One HSK-E32 holder with a tool of up to 0.5 kg is gripped by this part, pushed in and pulled out sideways by the spindle with 80 N at most. It should resist 15 N before letting go, and 30 N along the tool axis. The holder has a 32 mm flange and a 60° groove, root 26.5 mm, flanks meeting at 25 mm. Count from the tool axis, y toward the chain, z forward from the mounting face. The groove's middle is at z 5; the spindle needs a 55 mm circle free from z 8. The mounting face, 45 mm wide, starts at y 25.5, and a wall stands at y 46. Shoulder screws at x ±12, y 36 have 8 mm shoulders from z −4 to 6 and 13 mm heads. There are chips and no oil; a crash should break this part first. 600 a year.

With no oil and plenty of chips I want no pivots, so the arms themselves bend. Acetal slides dry and is soft enough: about 56 N an arm, by estimate. At 600 a year milling from plate beats a mould.

The blade is 4 mm thick to enter the groove, and a 120° chamfer mill cuts its 60° rib. The 29 mm seat clears the root by 1.25 mm a side, which keeps the arms slim. Noses 26.3 mm apart make each arm give 1.4 mm, then press 22° past the middle. Peak strain, an estimated 2.2 %, is high, so life needs testing.

The front is cut down to z 7 out to R29 for the spindle. Behind the blade a 3 mm brace stiffens it, open to R16.5 for the flange. Notches leave a neck 22 mm wide, meant to break first, and let the arms bend right round to it. Counterbores leave 6 mm under the heads. Blunt 8 mm noses on stiff arms that give 0.8 mm would miss twice: dirt may raise their force to 94 N, 14 N too much, and loose sizes cut their hold to 9 N, 6 N too little. Softer arms alone won't do, as they loosen the hold too. So the arms are softer, about 40 N/mm each, but give more, and the noses have a radius of only 2.5 mm: the holder meets them at a steeper angle, and friction and sizes count for less. The nose gap is held to ±0.1 mm, to keep each arm's give within 0.1 mm.

The force in or out is two arms × stiffness × give × the tangent of contact angle plus friction angle, at its peak. With dirt (friction 0.5) and 0.1 mm tight that is 2 × 40 × 1.29 × tan(9° + 26.6°) = 74 N, under 80 N. With no friction and 0.1 mm loose it is 2 × 40 × 0.86 × tan 13° = 16 N, over 15 N. The margins are small and the stiffness is an estimate, so both forces have to be measured on the first forks.

CAD program (OpenSCAD, mm):

```openscad
// Fork. Its origin lies on the tool axis, in the plane of the mounting face.
// Only FORK_BACK, SCREW_Y and SEAT_Y count from the line through the chain's pins, at y 75.

$fn = 180;
eps = 0.01;

FORK_BACK = -29;
SHOULDER_D = 8;  // the fork's bores; the screws' shoulders set it in place
SCREW_SPACING = 24;
SCREW_Y = -39;
SCREW_XS = [-SCREW_SPACING / 2, SCREW_SPACING / 2];
SEAT_Y = -75;
BASE_W = 45;
BASE_L = 20.5;
BASE_T = 10;
BASE_PLAY = 0.2;  // to the wall at y 46
COUNTERBORE_D = 14;
COUNTERBORE_DEPTH = 4;
BLADE_T = 4;  // midway in the base's thickness
RELIEF_R = 29;  // room for the spindle nose
BRACE_W = 38;  // under the blade, from the neck round both sides of the seat
BRACE_R = 16.5;  // room for the holder's flange
NECK_W = 22;  // lets the arms bend right round to it
NOTCH_W = 8;
BLADE_ROOT_W = 34;
BLADE_TIP_W = 40;
ARM_L = 11.5;
SEAT_D = 29;  // the rib's tip, clear of the groove's root
RIB_D = 24.9;  // the flanks would meet here, the groove's at 25; the lower is like the upper one
RIB_ANGLE = 30;
NOSE_GAP = 26.3;  // +-0.1, each arm gives 1.4;  // the rib runs on round the noses, which bear on both flanks of the groove
NOSE_Y = 6.4;  // the noses press 22 degrees past the middle, and so keep the holder in its seat
NOSE_R = 2.5;  // small, so that friction counts for less in the force
RAMP_ANGLE = 25;
BASE_BACK = FORK_BACK - SEAT_Y;
BASE_FRONT = BASE_BACK - BASE_L;
NECK_Y = BASE_FRONT - NOTCH_W / 2;
BLADE_Z = (BASE_T - BLADE_T) / 2;
RIB_W = BLADE_T / 2 / tan(RIB_ANGLE);
RIB_TIP_T = (SEAT_D - RIB_D) * tan(RIB_ANGLE);
NOSE_BACK = 2 * atan((SEAT_D - NOSE_GAP) / 2 / NOSE_Y);
BACK_R = NOSE_Y / sin(NOSE_BACK) - NOSE_R;  // leads from the nose into the seat

// Points from angle a up to, but without, angle b
function arc(c, r, a, b) =
    let (n = ceil(abs(b - a) * $fn / 360))
    [for (i = [0 : n - 1]) let (t = a + (b - a) * i / n) c + r * [cos(t), sin(t)]];

// Right side of the mouth, widened by d: ramp, nose and seat
function mouth_side(d) = concat(
    [[NOSE_GAP / 2 + NOSE_R - (NOSE_R - d) / cos(RAMP_ANGLE)
        + (ARM_L + eps - NOSE_Y) * tan(RAMP_ANGLE), -ARM_L - eps]],
    arc([NOSE_GAP / 2 + NOSE_R, -NOSE_Y], NOSE_R - d, 180 + RAMP_ANGLE, 180 - NOSE_BACK),
    arc([SEAT_D / 2 - BACK_R, 0], BACK_R + d, -NOSE_BACK, 0),
    arc([0, 0], SEAT_D / 2 + d, 0, 90)
);

// Seat, noses and lead-in ramps
function mouth_points(d) =
    let (side = mouth_side(d), n = len(side))
    concat(
        side,
        [[0, SEAT_D / 2 + d]],
        [for (i = [n - 1 : -1 : 0]) [-side[i].x, side[i].y]]
    );

// The mouth through the blade, with the flanks of the rib that enters the holder's groove
module fork_mouth() {
    wide = RIB_W - (SEAT_D - RIB_D) / 2 + eps / tan(RIB_ANGLE);
    layers = [
        [BLADE_Z - eps, wide],
        [(BASE_T - RIB_TIP_T) / 2, 0],
        [(BASE_T + RIB_TIP_T) / 2, 0],
        [BLADE_Z + BLADE_T + eps, wide]
    ];
    n = len(mouth_points(0));
    top = len(layers) - 1;
    polyhedron(
        points = [for (l = layers) for (p = mouth_points(l[1])) [p.x, p.y, l[0]]],
        faces = concat(
            [[for (i = [0 : n - 1]) i]],
            [for (k = [0 : top - 1]) for (i = [0 : n - 1])
                let (j = (i + 1) % n)
                [k * n + i, (k + 1) * n + i, (k + 1) * n + j]],
            [for (k = [0 : top - 1]) for (i = [0 : n - 1])
                let (j = (i + 1) % n)
                [k * n + i, (k + 1) * n + j, k * n + j]],
            [[for (i = [n - 1 : -1 : 0]) top * n + i]]
        )
    );
}

// Base, notched neck and blade, without the mouth
module fork_outline() {
    blade_back = BASE_FRONT - NOTCH_W;
    difference() {
        union() {
            translate([-BASE_W / 2, BASE_FRONT])
                square([BASE_W, BASE_L - BASE_PLAY]);
            translate([-BLADE_ROOT_W / 2, blade_back])
                square([BLADE_ROOT_W, NOTCH_W]);
            polygon([
                [-BLADE_TIP_W / 2, -ARM_L], [BLADE_TIP_W / 2, -ARM_L],
                [BLADE_ROOT_W / 2, blade_back], [-BLADE_ROOT_W / 2, blade_back]
            ]);
        }
        for (side = [-1, 1])
            hull()
                for (x = [(NECK_W + NOTCH_W) / 2, BASE_W / 2])
                    translate([side * x, NECK_Y])
                        circle(d = NOTCH_W);
    }
}

// All that is cut away under the blade, round the brace
module underside() {
    difference() {
        translate([-BASE_W / 2, -ARM_L - eps])
            square([BASE_W, NECK_Y + ARM_L + eps]);
        polygon([
            [-BRACE_W / 2, 0], [BRACE_W / 2, 0],
            [NECK_W / 2, NECK_Y], [-NECK_W / 2, NECK_Y]
        ]);
    }
    circle(r = BRACE_R);
}

difference() {
    linear_extrude(BASE_T)
        fork_outline();
    // The top is relieved down to the blade
    translate([0, 0, BASE_T - BLADE_Z])
        cylinder(r = RELIEF_R, h = BLADE_Z + eps);
    // The underside keeps a brace that stiffens the blade along the tool's axis
    translate([0, 0, -eps])
        linear_extrude(BLADE_Z + eps)
            underside();
    fork_mouth();
    for (x = SCREW_XS)
        translate([x, SCREW_Y - SEAT_Y, 0]) {
            translate([0, 0, -eps])
                cylinder(d = SHOULDER_D, h = BASE_T + 2 * eps);
            translate([0, 0, BASE_T - COUNTERBORE_DEPTH])
                cylinder(d = COUNTERBORE_D, h = COUNTERBORE_DEPTH + eps);
        }
}
```
